A survey drone's camera looks down through a 64 mm hole in a plywood tray and needs a holder that can be lifted out with it. Measured from the lens axis at the tray's top face, the body is 74 mm long, 80 wide and 50 high, its lens is 58 mm across, and a 1/4-20 thread 7 mm deep enters its rear face 25 mm above the body's underside. The tray offers four M4 nuts at 20 mm fore and aft and 48 mm either side. The holder also carries a 40 × 40 mm satellite receiver above the camera and an M3 screw of the nose cover, whose inner face is 100 mm up, 34 mm behind the axis. A frame stands 50 mm behind the axis; two bolt heads on it, 27 mm up and 14 mm either side, reach 3.75 mm forward. Cameras weigh up to 1 kg and see 8 g toward the tail at launch; 40 holders a year.

One piece has to hold three things at three heights, so I sinter it in PA12.

The base is 4 mm thick with a 60 mm slot open to the front. The camera slides in from there and meets an 8 mm upright, which is the wall that takes the launch. At 8 g a 1 kg camera pushes with 78 N, 25 mm above the base: 1,950 N·mm / (44 × 8² / 6) ≈ 4 MPa.

The tripod screw passes the upright through a 12.5 mm counterbore that leaves 4 mm under its head. Cheeks 3 mm thick, with 0.2 mm play on each side, keep the camera from turning on that one screw.

A 3 mm shelf for the receiver starts 58 mm up, 4 mm above the camera. From it a 10 mm post on a thin web rises toward the cover and holds a melted-in M3 insert. The hull's heights count from 1 mm above the tray. A post that took them as they stand would end 98.9 mm up, 1.1 mm short of the cover, and the screw would bend the cover inward or pull at the insert. So I set the post and its insert hole 1 mm higher, which puts the post's top at 99.9 mm, 0.1 mm under the cover. The upright ends 45 mm behind the axis, 5 mm short of the frame and 1.25 mm short of its bolt heads.

The part in CadQuery (millimetres):

```python
"""Cradle. x runs aft from the drone's nose tip, with the lens axis at x = 313; z = 0 is the tray's top face.
The hull's heights count from a plane 1 mm above that face."""

import cadquery as cq

BOND = 0.1  # glue line
CLEAR = {4: 4.5, 6: 6.6}  # screw: its clearance hole
INSERT_LENGTH = 6
POD_BACK = 101  # height of the hull's back, level from x = 300 to 400
POD_WALL = 2
HULL_Z = 1  # the plane of the hull's heights, above the tray's top face
COVER_SCREW_X = (94, 347)
CAMERA_X, CAMERA, LENS, CRADLE_BASE, CRADLE_BACK = 313, (74, 80, 50), (58, 48), 4, 8
CRADLE_SCREWS = [(CAMERA_X + x, y) for x in (-20, 20) for y in (48, -48)]
CRADLE_ROOF = 58


def block(xs, ys, zs):
    """A box between these limits."""
    return (
        cq.Workplane("XY", origin=(xs[0], ys[0], zs[0]))
        .box(xs[1] - xs[0], ys[1] - ys[0], zs[1] - zs[0], centered=False)
    )


def wide(size, middle=0.0):
    return (middle - size / 2, middle + size / 2)


front, back = wide(CAMERA[0], CAMERA_X)
post_x, post_top = COVER_SCREW_X[1], HULL_Z + POD_BACK - POD_WALL - BOND

cradle = block((front, back + CRADLE_BACK), wide(110), (0, CRADLE_BASE)).edges("|Z").fillet(5)
cradle = cradle.cut(
    cq.Workplane("XY")
    .center(CAMERA_X - 30, 0)
    .slot2D(60 + LENS[0] + 2, LENS[0] + 2)
    .extrude(CRADLE_BASE)
)
cradle = cradle.cut(
    cq.Workplane("XY").pushPoints(CRADLE_SCREWS).circle(CLEAR[4] / 2).extrude(CRADLE_BASE)
)

cradle = cradle.union(block((back, back + CRADLE_BACK), (-22, 22), (0, CRADLE_ROOF + 3)))
for y in wide(CAMERA[1] + 3.4):  # cheeks that keep the camera from turning
    cradle = cradle.union(block((back - 10, back + CRADLE_BACK), wide(3, y), (0, 24)))
cradle = (
    cradle
    .union(block((back, back + 3), wide(CAMERA[1] + 6), (0, 24)))
    .union(block((CAMERA_X - 24, back), (-22, 22), (CRADLE_ROOF, CRADLE_ROOF + 3)))
    .union(block((post_x - 5, back + CRADLE_BACK), (-1.5, 1.5), (CRADLE_ROOF, post_top - 6)))
    .union(
        cq.Workplane("XY", origin=(post_x, 0, CRADLE_ROOF + 1))
        .circle(10 / 2)
        .extrude(post_top - CRADLE_ROOF - 1)
    )
)

cradle = (
    cradle
    .copyWorkplane(cq.Workplane("XY", origin=(post_x, 0, post_top)))
    .hole(4, INSERT_LENGTH + 3 - BOND)
    # for the camera's 1/4-20 tripod thread
    .copyWorkplane(cq.Workplane("YZ", origin=(back + CRADLE_BACK, 0, CRADLE_BASE + CAMERA[2] / 2)))
    .cboreHole(CLEAR[6], 12.5, CRADLE_BACK - 4, CRADLE_BACK + 1)
)

result = cradle
```
